A driverless van has a rubber safety strip round its tail that signals when it is squeezed. The strip is soft, and needs something firm behind it.

- Datum: the strip's back face on the centre line.
- The strip is 30 mm high. Its back runs across the tail, eases forward about 11 mm toward the corners, turns them at a radius of 44 mm, and runs forward 484 mm from the centre line on each side. It ends 160 mm ahead of the datum.
- It has eight M6 inserts at half height, evenly spaced about 166 mm apart, the outer ones 35 mm from its ends.
- Its cable leaves at half height, 45 mm right of centre.
- The underside of a 4 mm steel plate lies level with the strip's top edge and can be welded to.
- On each side, 100 mm ahead of the datum, a screw holds a body panel from under the plate. Its washer, 18 mm wide, comes within 4 mm of the strip's back.
- A person may press with 600 N anywhere.
- Rain, salt; 300 a year.

The strip only switches reliably if its whole back is supported, so the support has the strip's full height and follows its curve. Flat bar of 30 x 3 mm, set on edge and bent to that line, does this without a tool of its own.

Its top edge is bevelled on the outside and welded to the plate from there, through the full 3 mm and all along. The weld is dressed flush before the strip goes on, as the strip lies against it. A 600 N push at the lower edge then bends the bar hardest about that weld: 600 x 30 mm on some 60 mm of length gives about 200 MPa, within the 235 MPa that S235 takes. A 3 mm fillet on the inside wouldn't do: the push opens its root, and its throat of 2.1 mm would see about 400 MPa. The two washers leave only 1 mm beside the bar, so the weld's root must not stand out on the inside there.

Eight 6.6 mm holes match the inserts, with the bolt heads on the inside, away from the rubber. They are drilled to the bent line, the end ones 25 mm from the bar's ends. The bar stops 10 mm short of the strip, so the rubber reaches past its ends; those last 10 mm have no backing and can't be counted on to switch. To back them too, the bar must be made 10 mm longer at each end, which puts its end holes 35 mm from its ends. A 12 mm hole passes the cable.

The part in CadQuery (millimetres):

```python
"""Rear edge rail. x points to the rear, y to the right and z up.
The strip's back lies at x = 1285 on the centre line, and its top edge at z = 0."""

import math
import cadquery as cq

WIDTH = 1000
WALL = 3
CHEEK_R = 300
TAIL_X, TAIL_R, TAIL_SWEEP, TAIL_FLAT = 1282, 60, 12, 300
EDGE_H = 30
EDGE_IN = 16
EDGE_END_X = 1125
EDGE_SHIFT = 19  # how far the strip's outline is moved to the rear
EDGE_RAIL_T, EDGE_RAIL_SHORT, EDGE_BOLTS, EDGE_BOLT_END = 3, 10, 8, 25
STRIP_LEAD_Y = 45
LEAD_HOLE = 12
CLEAR = {3: 3.4, 4: 4.5, 5: 5.5, 6: 6.6, 8: 9, 10: 10.2, 12: 13}
FAR = 2000


def edge_plan(inset):
    """The rear of the body's outline seen from above, moved inward by the inset and open to the front."""
    half, tail = WIDTH / 2, TAIL_X + EDGE_SHIFT
    lean = math.atan2(TAIL_SWEEP, half - TAIL_FLAT)
    dx, dy = math.sin(lean), -math.cos(lean)  # the way of the slanted run
    corner_run = TAIL_R * math.tan((math.pi / 2 - lean) / 2)
    cheek_run = CHEEK_R * math.tan(lean / 2)

    start = (EDGE_END_X + EDGE_RAIL_SHORT, half - inset)
    # where the rounded corners meet the straight runs
    a = (tail - TAIL_SWEEP - corner_run, half - inset)
    b = (tail - TAIL_SWEEP + dx * corner_run + dy * inset, half + dy * corner_run - dx * inset)
    c = (tail - dx * cheek_run + dy * inset, TAIL_FLAT - dy * cheek_run - dx * inset)
    d = (tail - inset, TAIL_FLAT - cheek_run)

    return (
        cq.Workplane("XY")
        .moveTo(*start)
        .lineTo(*a)
        .tangentArcPoint(b, relative=False)
        .lineTo(*c)
        .tangentArcPoint(d, relative=False)
        .lineTo(d[0], -d[1])
        .tangentArcPoint((c[0], -c[1]), relative=False)
        .lineTo(b[0], -b[1])
        .tangentArcPoint((a[0], -a[1]), relative=False)
        .lineTo(start[0], -start[1])
    )


rail = (
    edge_plan(EDGE_IN).close().extrude(-EDGE_H)
    .cut(edge_plan(EDGE_IN + EDGE_RAIL_T).close().extrude(-EDGE_H))
)

# The bolts are spread evenly along the middle line of the rail.
path = edge_plan(EDGE_IN + EDGE_RAIL_T / 2).wire().val()
length = path.Length()
for k in range(EDGE_BOLTS):
    share = (EDGE_BOLT_END + k * (length - 2 * EDGE_BOLT_END) / (EDGE_BOLTS - 1)) / length
    point = path.positionAt(share) - cq.Vector(0, 0, EDGE_H / 2)
    across = cq.Vector(0, 0, 1).cross(path.tangentAt(share))
    place = cq.Plane(origin=point, xDir=(0, 0, 1), normal=across)
    rail = rail.cut(cq.Workplane(place).circle(CLEAR[6] / 2).extrude(WALL, both=True))

lead = cq.Workplane("YZ", origin=(0, STRIP_LEAD_Y, -EDGE_H / 2)).circle(LEAD_HOLE / 2).extrude(FAR)

result = rail.cut(lead)
```
